Boxes are squeezed between two rubber pads, and this piece joins one pad to its sliding carrier. The origin lies on the carrier's outer face, midway between its two M5 threads at x ±12; y points outward and z up. The carrier ends 11 mm above them. The pad is 72 mm wide and 21 high. Its back must stand at y 29, from z 19 to 40, and its screws, M3 at x ±12, z 31, come from the gripping side. The pad is pushed outward with up to 55 N. Customers wipe the gripper down with water and cleaner. A robot has two, so 2,000 are needed a year.

The pad stands 29 mm further out than the carrier's face, so the piece is a strip with two square bends: up the carrier, outward, and up behind the pad. It is laser cut from 3 mm stainless steel 304, bent on the brake and tapped. Stainless needs no coating that cleaner could lift.

It is 72 mm wide, as the pad, which is then backed over its whole width. At the M5 holes the push gives 55 × 29.5 = 1,620 N mm. The section there, less two Ø5.5 holes, has 61 × 3² / 6 = 91 mm³, so the stress is 18 MPa.

The M3 holes are tapped straight into the sheet. Six turns of thread hold the pad, and no nuts stand out behind. The inside radius of both bends is 3 mm, one thickness.

CAD program (CadQuery, mm):

```python
"""Jaw. The brief's origin lies at (76, 58, 101) here; the axes point the same way."""

import cadquery as cq

WIDE_X = 76
WIDE_OPEN = 45
BLOCK_T = 13
JAW_W, JAW_T, JAW_OUT, JAW_Z = 72, 3, 90, (92, 115, 141)

BLOCK_OUT = WIDE_OPEN + BLOCK_T
JAW_SCREWS = [(WIDE_X + u, 101) for u in (-12, 12)]
PAD_HOLES = ((-12, -9), (12, -9))
PAD_SCREWS = [(WIDE_X + u, JAW_Z[2] + v) for u, v in PAD_HOLES]

inner, outer = JAW_T, 2 * JAW_T  # bend radii
low, high = JAW_Z[1] - JAW_T / 2, JAW_Z[1] + JAW_T / 2

strip = (
    cq.Workplane("YZ", origin=(WIDE_X - JAW_W / 2, 0, 0))
    .moveTo(BLOCK_OUT, JAW_Z[0])
    .lineTo(BLOCK_OUT, high - outer)
    .tangentArcPoint((outer, outer))
    .lineTo(JAW_OUT - JAW_T - inner, high)
    .tangentArcPoint((inner, inner))
    .lineTo(JAW_OUT - JAW_T, JAW_Z[2])
    .lineTo(JAW_OUT, JAW_Z[2])
    .lineTo(JAW_OUT, low + outer)
    .tangentArcPoint((-outer, -outer))
    .lineTo(BLOCK_OUT + JAW_T + inner, low)
    .tangentArcPoint((-inner, -inner))
    .lineTo(BLOCK_OUT + JAW_T, JAW_Z[0])
    .close()
    .extrude(JAW_W)
)

screw_holes = (
    cq.Workplane("XZ", origin=(0, BLOCK_OUT + JAW_T, 0))
    .pushPoints(JAW_SCREWS)
    .circle(5.5 / 2)
    .extrude(JAW_T + 1)
)
pad_screws = (
    cq.Workplane("XZ", origin=(0, JAW_OUT, 0))
    .pushPoints(PAD_SCREWS)
    .circle(3 / 2)
    .extrude(JAW_T + 1.5)
)

result = strip.cut(screw_holes).cut(pad_screws)
```
